This is the plug contact of a rectifier module: it carries 30 A, at no more than 4 A/mm², from a cable lug inside to a spring socket in the shelf. Taking the rear plate's inner face as datum, the socket accepts a flat contact 10 wide and 1.5 thick, reaching 16 out, and needs a lead-in; plastic is moulded round the first 13 inside; and the lug's M4 nut, pressed into a 5.4 hole, sits 20.5 inside, between insulating walls 14 apart that end at 29. Each contact takes up to 30 N both ways at every plugging, in air up to 76 °C. With four in a module, 12,000 are needed a year.

Thickness and outer width are given, so the current is decided at the nut's hole. A tail as wide as the contact would leave (10 - 5.4) x 1.5 = 6.9 mm² there, or 4.3 A/mm², which is too much. At 12 wide it leaves 9.9 mm² and 3.0 A/mm², with 1 to spare at each wall.

The step from 12 to 10 lies 1 to 2 inside the datum, buried in the plastic, and helps to stop the blade being drawn out. A 4 mm hole, 7 inside, fills with plastic and holds it both ways.

For the socket, both faces are bevelled by 0.45 over the last 3 mm, which leaves a tip 0.6 thick, and the corners are cut by 2. The tail ends 26.5 inside, short of the walls' ends.

The blade is flat, so it can be pierced and blanked from copper strip in one tool, then bevelled and tinned. Copper keeps the loss low, and tin keeps the contact face from oxidizing.

The model, in FreeCAD:

```python
"""Blade. Flat on z = 0; the contact points along y, `reach` past the rear plate's inner face."""

import FreeCAD as App
import Part
from FreeCAD import Vector

BLADE_W = 10
BLADE_T = 1.5
BLADE_BEVEL = (3, 0.45)
BLADE_OUT = 16
TAIL_W = 12
TAIL_L = 26.5
KEY_Y, KEY_D, POST_Y, CLINCH_D = 7, 4, 20.5, 5.4  # the tail's holes: one fills with plastic, the other takes the lug's nut


def blade_outline(reach):
    half = [(TAIL_W / 2 - 1, -TAIL_L), (TAIL_W / 2, 1 - TAIL_L), (TAIL_W / 2, -2), (BLADE_W / 2, -1), (BLADE_W / 2, reach - 2), (BLADE_W / 2 - 2, reach)]
    return half + [(-x, y) for x, y in reversed(half)]


def prism(points, direction):
    return Part.Face(Part.makePolygon(points + points[:1])).extrude(direction)


reach = BLADE_OUT

run, rise = BLADE_BEVEL
blade = prism([Vector(x, y, 0) for x, y in blade_outline(reach)], Vector(0, 0, BLADE_T))
holes = [
    Part.makeCylinder(KEY_D / 2, BLADE_T, Vector(0, -KEY_Y, 0)),
    Part.makeCylinder(CLINCH_D / 2, BLADE_T, Vector(0, -POST_Y, 0)),
]

# the lead-in on both faces
lead_in = [
    prism([Vector(-BLADE_W, y, z) for y, z in profile], Vector(2 * BLADE_W, 0, 0))
    for profile in (
        [(reach - run, 0), (reach, 0), (reach, rise)],
        [(reach - run, BLADE_T), (reach, BLADE_T), (reach, BLADE_T - rise)],
    )
]

result = blade.cut(holes + lead_in)
Part.show(result)
```
